Joins a bought parallel gripper to a bought guided air cylinder on a training station's lift. Neither unit may be altered.

Datum: the gripper's vertical axis, y toward the front.

- Above: the cylinder's yoke plate, 52 mm wide, 24 mm deep and 8 mm thick, centred on the axis. Its only free threads are two M4 in the front edge, at x = ±12, mid-thickness.
- Below: the gripper's flat top, 30 × 24 mm, with a centring recess 15 mm in diameter and 2 mm deep, and two M4 threads at x = ±11.
- The gripper has to come off as a unit, from the front.
- A clip for the gripper switch's lead needs an M3 thread at the front, on the centre line.
- Load: about 270 N along the axis, an estimate for the end of a fast stroke.
- Hand mass matters; 100 a year.

The yoke can only be screwed from its front edge, while the gripper is screwed from above. That gives an L: a 7 mm plate under the yoke, and a lug up the yoke's front edge with two clearance holes for M4.

The gripper goes on first. Its screw heads are sunk 4.5 mm, below the surface, so the plate then slides flat under the yoke. Two front screws release the whole hand.

A 14.95 mm pilot, 1.5 mm high, centres the gripper without bottoming in its 2 mm recess. The M3 thread for the lead clip goes into the plate's front edge.

The lug is 5 mm thick. At 270 N, with 14.5 mm from axis to lug, it sees 3.9 N m. Across the section left by its holes that is 3,900 / 179 = 22 MPa, far below what 6061-T6 bears. The part is milled from flat bar and anodised, which keeps the hand light.

The part in build123d (millimetres):

```python
"""Tool plate. About the gripper's seat. It lies under the yoke plate, and its lug is screwed to that plate's front edge."""

from build123d import *

PITCH = {2: 0.4, 3: 0.5, 4: 0.7, 5: 0.8, 8: 1.25, 10: 1.5}
CLEAR = {2: 2.4, 3: 3.4, 4: 4.5, 5: 5.5, 8: 9, 10: 11}
COUNTERBORE = {3: 6, 4: 8, 5: 10}
LEAD_IN = 0.4
HEAD_W = 52
YOKE_D = 24
YOKE_T = 8
YOKE_SCREWS = 24
TOOL_T, TOOL_LUG, TOOL_SUNK, TOOL_PILOT_H = 7, 5, 4.5, 1.5
TOOL_FRONT = YOKE_D / 2 + TOOL_LUG
GRIP_SCREWS = 22
GRIP_PILOT = 15
BELOW = (Align.CENTER, Align.CENTER, Align.MAX)
CUT = Mode.SUBTRACT
WAYS = {"+x": (1, 0, 0), "-x": (-1, 0, 0), "+y": (0, 1, 0), "-y": (0, -1, 0), "+z": (0, 0, 1), "-z": (0, 0, -1)}


def facing(way, x=0, y=0, z=0):
    """A place whose z points that way."""
    return Plane((x, y, z), x_dir=(0, 0, 1) if "z" not in way else (1, 0, 0), z_dir=WAYS[way]).location


def pair(a):
    return (-a / 2, a / 2)


def slab(x, y, z, mode=Mode.ADD):
    """A box between two x, two y and two z."""
    with Locations((sum(x) / 2, sum(y) / 2, sum(z) / 2)):
        Box(abs(x[1] - x[0]), abs(y[1] - y[0]), abs(z[1] - z[0]), mode=mode)


def round_bar(d, z0, z1, mode=Mode.ADD):
    with Locations((0, 0, (z0 + z1) / 2)):
        Cylinder(d / 2, abs(z1 - z0), mode=mode)


def drilled(d, depth):
    Cylinder(d / 2, depth, align=BELOW, mode=CUT)


def tapped(d, depth):
    """A blind thread, and the core hole under it."""
    drilled(d, depth)
    drilled(d - PITCH[d], depth + 2 * PITCH[d])


def counterbored(d, depth, sunk):
    drilled(CLEAR[d], depth)
    drilled(COUNTERBORE[d], sunk)


LUG_HOLES = [facing("+y", x, TOOL_FRONT, TOOL_T + YOKE_T / 2) for x in pair(YOKE_SCREWS)]
CLIP_HOLE = facing("+y", 0, TOOL_FRONT, TOOL_T / 2)
GRIP_HOLES = [Pos(x, 0) for x in pair(GRIP_SCREWS)]

with BuildPart() as plate:
    slab(pair(HEAD_W), (-YOKE_D / 2, TOOL_FRONT), (0, TOOL_T + YOKE_T))
    fillet(plate.edges().filter_by(Axis.Z), 2)
    slab(pair(HEAD_W), pair(YOKE_D), (TOOL_T, TOOL_T + YOKE_T), CUT)
    round_bar(GRIP_PILOT - 0.05, -TOOL_PILOT_H, 0)  # it centres the gripper
    chamfer(plate.edges().sort_by(Axis.Z)[0], LEAD_IN)
    with Locations(*[at * Pos(0, 0, TOOL_T) for at in GRIP_HOLES]):
        counterbored(4, TOOL_T, TOOL_SUNK)
    with Locations(*LUG_HOLES):
        drilled(CLEAR[4], TOOL_LUG)
    with Locations(CLIP_HOLE):
        tapped(3, 6)

result = plate.part
```
